Each leg of a 6 kg drone plugs by hand into this bracket under the hub and leans 30.5° outward. Distances run down the leg's axis from the hub's underside: a 14 mm ferrule fills 28 to 68 mm, where its 18 mm flange stops, with a 5 mm slot on the outer side from 7.1 mm off the axis; a latch with cheeks 22.6 mm apart turns on a 3 mm pin at 59 mm, 10.5 mm outward, its tooth enters the ferrule at 45.6 to 51 mm, and a spring of 3.4 mm bore pushes it at 65.5 mm. The hub takes M3 screws 41 mm outward of the axis and 12 mm inward, ±17 mm aside; a landing puts 68 N upward on the foot at 508 mm, and 800 brackets a year work outdoors.

The foot's side load, 68 N x sin 30.5° = 34.5 N, acts 440 mm below the socket's mouth and makes 15 N m there. Over the 40 mm socket that becomes a pair of forces of about 400 N. Glass-filled nylon can bear this, and 800 a year justify a mould.

The socket is 20 mm outside, with a 22 mm band round the mouth, where the force is greatest. A 3 mm web ties it to the flange, and their roots have 1.5 mm radii. The flange is up to 3.7 mm thick. Its long outward nose gives the two inner screws leverage, so each pulls with about 110 N.

The mould parts on the plane of symmetry, so the flange thins slightly toward its sides. The bore is reamed to 14.2 mm and the pin's hole drilled afterwards, for fit.

A 4.8 mm key below the mouth enters the ferrule's slot and stops the leg turning. A window admits the latch's tooth, and a small peg centres the spring. The web also has a 6 mm eye.

The model, in build123d:

```python
"""Leg bracket. The origin is where the leg's axis meets the hub's underside; z runs up that axis, so distances down the leg are negative, and x points outward."""

from functools import cache
from math import radians, sin, tan
from build123d import *

CUT, KEEP = Mode.SUBTRACT, Mode.INTERSECT
CENTRE = [(0, 0)]
M3_FREE = 3.4
DRAFT, PIN_DRAFT = 1, 0.55
BLEND = 0.6
LEG_LEAN = 30.5
FLANGE_HOLES, FLANGE_T, FLANGE_RIDGE = [(41, 0), (-12, 17), (-12, -17)], 3.5, 0.2
SOCKET_D, SOCKET_BORE, MOUTH, BAND_D, BAND_L = 20, 14.2, 68, 22, 10
SOCKET_BLEND = 1.5  # where socket, web and flange meet
PIVOT, PIVOT_D, EYE = (10.5, -59), 3, (25, -39)
NOTCH_X = 4.8
NOTCH_FROM = -51
NOTCH_TO = -45.6
KEY_W = 4.8
KEY_L = 6
KEY_X = 7.3
SPRING_Z = -65.5
SPRING_D = 5
SPRING_WIRE = 0.8
FERRULE_TOP = -28


def rod(d, z0, z1, at=CENTRE, on=Plane.XY, taper=0, mode=Mode.ADD):
    """Round bosses or holes from z0 to z1; taper narrows them toward z1."""
    if taper < 0:
        return rod(d - 2 * abs(z1 - z0) * tan(radians(taper)), z1, z0, at, on, -taper, mode)
    with BuildSketch(on.offset(z0)) as sketch:
        with Locations(*at):
            Circle(d / 2)
    return extrude(sketch.sketch, z1 - z0, taper=taper, mode=mode)


def rounded(l, w, r, z=0, at=CENTRE, on=Plane.XY):
    with BuildSketch(on.offset(z)) as sketch:
        with Locations(*at):
            RectangleRounded(l, w, r) if r else Rectangle(l, w)
    return sketch.sketch


def pad(l, w, r, z0, z1, at=CENTRE, on=Plane.XY, taper=0, mode=Mode.ADD):
    """Rectangular pads or pockets with corner radius r; taper narrows them toward z1."""
    return extrude(rounded(l, w, r, z0, at, on), z1 - z0, taper=taper, mode=mode)


def outline(points, r=0, on=Plane.XY):
    """A polygon with rounded corners."""
    clockwise = sum(a[0] * b[1] - a[1] * b[0] for a, b in zip(points, points[1:] + points[:1])) < 0
    with BuildSketch(on) as sketch:
        Polygon(*(points[::-1] if clockwise else points), align=None)
        if r:
            fillet(sketch.vertices(), r)
    return sketch.sketch


def prism(points, z0, z1, on=Plane.XY, r=0, taper=0, mode=Mode.ADD):
    return extrude(outline(points, r, on.offset(z0)), z1 - z0, taper=taper, mode=mode)


def creases(piece, inside=True):
    """The sharp inside corners of a piece, or its sharp outside edges."""
    first_face, found = {}, []
    for face in piece.faces():
        for edge in face.edges():
            other = first_face.setdefault(edge, face)
            if other is not face:
                turn = other.normal_at(edge @ 0.5).cross(face.normal_at(edge @ 0.5)).dot(edge % 0.5)
                if (turn if inside else -turn) > sin(radians(30)):
                    found.append(edge)
    return ShapeList(found)


LEVEL = Rot(0, LEG_LEAN, 0)  # the hub's underside, seen from a leg


def socket_core(mode=CUT):
    return rod(SOCKET_BORE - 0.1, -MOUTH, FERRULE_TOP, taper=PIN_DRAFT, mode=mode)


@cache
def bracket_moulding():
    """Parted on its plane of symmetry; the socket is reamed, and pin hole and flange are drilled, afterwards."""
    (nose, _), (heel, wing), _ = FLANGE_HOLES
    half = [(nose + 10, 0), (nose + 6, 9), (heel, wing + 9), (heel - 8, wing)]
    with BuildPart() as bracket:
        prism(half + [(heel - 9, 0)] + [(x, -y) for x, y in half[:0:-1]], -2 * FLANGE_T, 0, Plane(LEVEL), r=5)
        prism([(0, -FLANGE_T - FLANGE_RIDGE), (2 * wing, FLANGE_RIDGE - FLANGE_T), (2 * wing, 1), (-2 * wing, 1), (-2 * wing, FLANGE_RIDGE - FLANGE_T)],
              -MOUTH, MOUTH, Plane(LEVEL * Plane.YZ.location), mode=KEEP)
        rod(SOCKET_D, -MOUTH, 10)
        prism([(16, 12), (16, -30), (8, -36), (8, -44), (EYE[0], -42), (EYE[0] + 3, -28), (EYE[0] + 3, 18)], -1.5, 1.5, Plane.XZ)
        prism([(8, 8), (8, -20), (17, -20), (17, 12)], -1.5, 1.5, Plane.XZ)
        split(bisect_by=Plane(LEVEL), keep=Keep.BOTTOM)
        fillet(creases(bracket), SOCKET_BLEND)
        for side in (1, -1):
            pad(8, 28, 3, 0, side * (BAND_D / 2 - 0.1), [(0, NOTCH_TO)], Plane.XZ, DRAFT)  # ribs beside the latch's window
        fillet(creases(bracket), BLEND)
        rod(BAND_D, -MOUTH, BAND_L - MOUTH)
        rod(11, -2, 2, [EYE], Plane.XZ)
        for side in (1, -1):
            rod(7, 0, side * BAND_D / 2, [PIVOT], Plane.XZ, taper=DRAFT)
        pad(BAND_D / 2 - 0.3 - KEY_X, KEY_W, 0.8, -MOUTH, -MOUTH - KEY_L, [((BAND_D / 2 - 0.3 + KEY_X) / 2, 0)], taper=DRAFT)
        rod(SPRING_D - 2 * SPRING_WIRE - 0.4, SOCKET_D / 2, BAND_D / 2 + 2, [(0, SPRING_Z)], Plane.YZ)
        rod(6, -3, 3, [EYE], Plane.XZ, mode=CUT)
        socket_core()
        rod(SOCKET_BORE + 1, 10, FERRULE_TOP, taper=PIN_DRAFT, mode=CUT)
        for side in (1, -1):  # the pin's hole, and the window for the latch's tooth
            rod(PIVOT_D - 0.3, side * BAND_D / 2, 0, [PIVOT], Plane.XZ, DRAFT, CUT)
            pad(10, NOTCH_TO - NOTCH_FROM + 1.6, 1.8, side * SOCKET_D / 2, 0, [(NOTCH_X + 4.6, (NOTCH_FROM + NOTCH_TO) / 2)], Plane.XZ, DRAFT, CUT)
    return bracket.part


with BuildPart() as bracket:
    add(bracket_moulding())
    rod(SOCKET_BORE, -MOUTH, FERRULE_TOP, mode=CUT)
    rod(PIVOT_D, -BAND_D, BAND_D, [PIVOT], Plane.XZ, mode=CUT)
    rod(M3_FREE, -FLANGE_T - 1, 0, FLANGE_HOLES, Plane(LEVEL), mode=CUT)

result = bracket.part
```
